- Lets a finger outside a robot's base work two small buttons on the circuit board inside. Datum: the outer face of the front wall, heights from the bench, mm.
- Openings in the wall at x 10 and 21.3, height 23: round, 4 across, each with a slot 2.7 wide running 2.95 up from its centre. The wall is 1 thick there.
- Behind that skin, two pockets 5.6 wide reach up to height 26.5. A cross pocket 19.6 x 4.3 joins them at the bottom, from height 3.85 to 8.15. All are 1.5 deep and open to the inside of the base.
- Button tips lie 2.7 behind the outer face and travel 0.25.
- The keys must not press the buttons at rest, and must spring back for years of classroom use.
- 200 a year.

Both keys come as one resin print, so there is one piece to place and their spacing is fixed.

A key hinged at its own short neck would have about 2.7 mm to bend in. Pressed 0.65 mm at 1 mm thickness, it would strain by 3 x 1 x 0.65 / (2 x 2.7²), about 13 %, and crack. I put each key on a hidden leaf instead, 4 mm wide and 1 mm thick, which bends over 15 mm. The strain falls to about 0.4 %.

The leaves grow from a bar 19.3 x 4 x 1.4 mm, which is glued into the cross pocket. They stand 0.3 mm behind the wall's skin, so they don't rub on it or catch glue. That leaves 0.4 mm to the buttons at rest. The keys stand 1 mm proud of the wall, so a fingertip finds them. A full press takes 0.65 mm, which leaves 0.35 mm at the end of the press. A key only 0.5 mm proud would end 0.15 mm below the wall's face, and the fingertip would meet the wall before the button was fully pressed. Printing with the keys upward leaves support marks only on the back.

The part in CadQuery (millimetres):

```python
"""Key leaf. Its bar is glued into the front wall; each key rests clear of its button.

The origin lies on the bench under the middle of the base. The wall's outer face is at y = -42.5 and looks toward -y; z is the height from the bench.
"""

import cadquery as cq

BASE_W = 85
TAB_X = (10, 21.3)
TAB_Z = 23
TAB_D = 3.2
TAB_NECK = 1.9
TAB_ROOT = 2.7
TAB_PROUD = 1  # a full press takes 0.65, so the key stays proud of the wall
KEY_SKIN = 1
KEY_BAR = (4, 8)
KEY_BAR_T = 1.4
LEAF_W, LEAF_T, LEAF_RELIEF = 4, 1, 0.3
BEHIND_KEYS = cq.Workplane("XZ").workplane(offset=BASE_W / 2 - KEY_SKIN)

key_bar = (
    BEHIND_KEYS.center(sum(TAB_X) / 2, sum(KEY_BAR) / 2)
    .rect(TAB_X[1] - TAB_X[0] + 2 * LEAF_W, KEY_BAR[1] - KEY_BAR[0])
    .extrude(-KEY_BAR_T)
)

face = BEHIND_KEYS.workplane(offset=-LEAF_RELIEF)
leaves = (
    face.pushPoints([(x, KEY_BAR[1]) for x in TAB_X])
    .rect(LEAF_W, TAB_Z + TAB_ROOT - KEY_BAR[1], centered=(True, False))
    .extrude(-LEAF_T)
)

key_t = LEAF_RELIEF + KEY_SKIN + TAB_PROUD
tabs = face.pushPoints([(x, TAB_Z) for x in TAB_X])
keys = tabs.circle(TAB_D / 2).extrude(key_t)
necks = tabs.rect(TAB_NECK, TAB_ROOT, centered=(True, False)).extrude(key_t)

result = key_bar.union(leaves).union(keys.union(necks))
```
